Seal the cover of a limit switch against coolant and 0.1 bar of water, -5 to +70 C. 200,000 a year.

Datum: middle of the housing, x toward the cable end. The housing's mouth has corners at (-23.4, ±8.5), (-20, ±16.8), (12.8, ±16.8) and (19.8, ±10.1), radius 2.5. The flat rim around it ends at (-32.3, ±9.3), (-26.3, ±9.3), (-21.8, ±19.4), (24.8, ±19.4), (24.8, ±9.7) and (29, ±9.7).

The cover is flat there and is held exactly 1.5 mm above the rim by 6.3 mm round spacers at (-28, 0) and (20.7, ±15.6), and by two feet that fill the rim where x is below -26.1 and y is beyond ±5.3. The seal must stay on the cover when a fitter lifts it off.

The gap is fixed at 1.5 mm, so I can't rely on screw force; the squeeze has to be built into the rubber. I make a flat sheet 1.5 thick that just fills the gap, and add a bead 0.45 high and 0.95 wide all round the mouth. Closing the cover takes 0.45 out of 1.95 mm, or 23%, and only along that narrow line, so the cover is pushed up far less than by a whole squeezed sheet.

The bead starts 0.3 outside the mouth and ends at 1.25, which just clears the spacers. The sheet follows the rim, with two corners cut away for the feet.

Its three eyes are 6.2 mm, 0.1 under the spacers, so they grip and the gasket lifts off with the cover. NBR stands the coolant and oil. The bead calls for compression moulding; a die-cut sheet would have none.

CAD program (OpenSCAD, mm):

```openscad
// Gasket.

$fn = 96;

WIDTH = 40;
FOOT = 0.8;
RIM_Z = 34.6;
DRAFT = 1;
COVER_END = 29;
CAVITY = [[-23.4, 8.5], [-20, 16.8], [12.8, 16.8], [19.8, 10.1]];
COVER_SCREWS = [[-28, 0], [20.7, -15.6], [20.7, 15.6]];
GASKET = 1.5;
BEAD = 0.45;
SPACER_D = 6.3;

eps = 0.01;

function unit(v) = v / norm(v);

// The points of corner c, between its neighbours p and n, rounded by r.
function corner(p, c, n, r) =
    r == 0 ? [c] :
    let (
        u = unit(p - c),
        v = unit(n - c),
        half_angle = acos(u * v) / 2,
        centre = c + unit(u + v) * r / sin(half_angle),
        from = c + u * r / tan(half_angle) - centre,
        start = atan2(from.y, from.x),
        turn = (cross(u, v) < 0 ? 1 : -1) * (180 - 2 * half_angle),
        steps = ceil($fn * abs(turn) / 360)
    )
    [for (i = [0 : steps])
        centre + r * [cos(start + turn * i / steps), sin(start + turn * i / steps)]];

// A face from the corners of its +y half, each rounded by its radius.
module symmetric(half, radii) {
    last = len(half) - 1;
    points = concat([for (p = half) [p.x, -p.y]], [for (i = [last : -1 : 0]) half[i]]);
    rounds = concat(radii, [for (i = [last : -1 : 0]) radii[i]]);
    count = len(points);
    polygon([
        for (i = [0 : count - 1])
            each corner(points[(i + count - 1) % count], points[i], points[(i + 1) % count], rounds[i])
    ]);
}

// The outline that the housing's rim, the gasket and the cover share.
module rim_outline(end) {
    side = WIDTH / 2 - (RIM_Z - FOOT) * tan(DRAFT);
    symmetric(
        [[-32.3, 9.3], [-26.3, 9.3], [-21.8, side], [24.8, side], [24.8, 9.7], [end, 9.7]],
        [2, 3.5, 5, 4.2, 3.8, 0]
    );
}

// The mouth of the housing, or an outline parallel to it.
module opening(grown = 0) {
    offset(delta = grown)
        symmetric(CAVITY, [2.5, 2.5, 2.5, 2.5]);
}

module gasket() {
    difference() {
        linear_extrude(GASKET)
            rim_outline(COVER_END);
        translate([0, 0, -eps])
            linear_extrude(GASKET + 2 * eps) {
                for (y = [-10.5, 10.5])  // room for the cover's feet
                    translate([-31.5, y])
                        square([11.4, 11], center = true);
                opening();
                for (p = COVER_SCREWS)
                    translate(p)
                        circle(d = SPACER_D - 0.1);  // its eyes grip the cover's spacers
            }
    }
    // sealing bead, as moulded
    linear_extrude(GASKET + BEAD)
        difference() {
            opening(1.25);
            opening(0.3);
        }
}

gasket();
```
